A push rod rocks each arm of a toy robot through a short crank on the inner end of the shoulder's hub. Datum: the hub's axis and the end face of its journal, at the root of the square; depths count on from that face, into the torso.

- Hub: 9 mm journal, ending in a 5.0 mm square, 2.6 long, with a pilot hole for a 2.3 × 8 screw, head 4.4 mm.
- The journal runs in a 9.2 mm bearing in the torso, whose inner face lies 0.2 mm short of the journal's end. The crank must keep the hub from sliding out.
- Rod: 3.6 mm thick, with a flared eye of 4.4 mm at its narrowest, 8 mm from the axis, its middle at depth 6.
- A rib of the torso at depth 8.2 keeps the rod on.
- Rod force up to 25 N either way; swing about ±15°.
- Left and right alike: 200,000 a year.

The crank has to carry 25 N × 8 mm = 0.2 N·m without working loose. A square socket does that, and the screw only holds it on. Acetal is chosen because the rod's eye rocks on the pin and the crank's face rubs on the bearing.

The socket is 5.1 mm square and 2.6 deep, in a crank 4 mm thick. It is blind: the 1.4 mm floor gives the screw's whole head a seat, which a through socket would not. The round body is 10.4 mm across, which leaves 1.6 mm outside the socket's corners and is wider than the 9.2 mm bearing, so it holds the hub in.

The pin is 4.2 mm across and 4.0 long, enough for the rod and 0.4 of play, and it ends 0.2 short of the torso's rib. At its root 25 N × 2 mm gives about 7 MPa. A 1.8 mm core runs through it to avoid a sink.

The model, in CadQuery:

```python
"""Shoulder crank. Its square socket is blind, and the screw's whole head bears on the floor.
Z = 0 is the journal's end face; depths into the torso run toward -Z."""

import cadquery as cq

PILOT_D = 1.8
CLEAR_D = 2.6
SHOULDER_CRANK = 8
CRANK_PIN_D = 4.2
ROD_T = 3.6
CRANK_PIN_H = ROD_T + 0.4
HUB_SQUARE = 5
CRANK_T = 4
CRANK_FLOOR = 1.4


def crank_pin():
    r = CRANK_PIN_D / 2
    return (
        cq.Workplane("XZ", origin=(SHOULDER_CRANK, 0, -CRANK_T))
        .polyline([(0, 0), (r, 0), (r, 0.6 - CRANK_PIN_H), (r - 0.4, -CRANK_PIN_H), (0, -CRANK_PIN_H)])
        .close()
        .revolve(360, (0, 0, 0), (0, 1, 0))
    )


arm = (
    cq.Workplane("XY", origin=(SHOULDER_CRANK / 2, 0, 0))
    .slot2D(SHOULDER_CRANK + 6.6, 6.6)
    .extrude(-CRANK_T)
)

crank = (
    cq.Workplane("XY")
    .circle(5.2)
    .extrude(-CRANK_T)
    .union(arm)
    .pushPoints([(0, 0)])
    .rect(HUB_SQUARE + 0.1, HUB_SQUARE + 0.1)
    .cutBlind(CRANK_FLOOR - CRANK_T)
    .union(crank_pin())
    .pushPoints([(0, 0)])
    .hole(CLEAR_D)
    .pushPoints([(SHOULDER_CRANK, 0)])
    .hole(PILOT_D)
)

result = crank
```
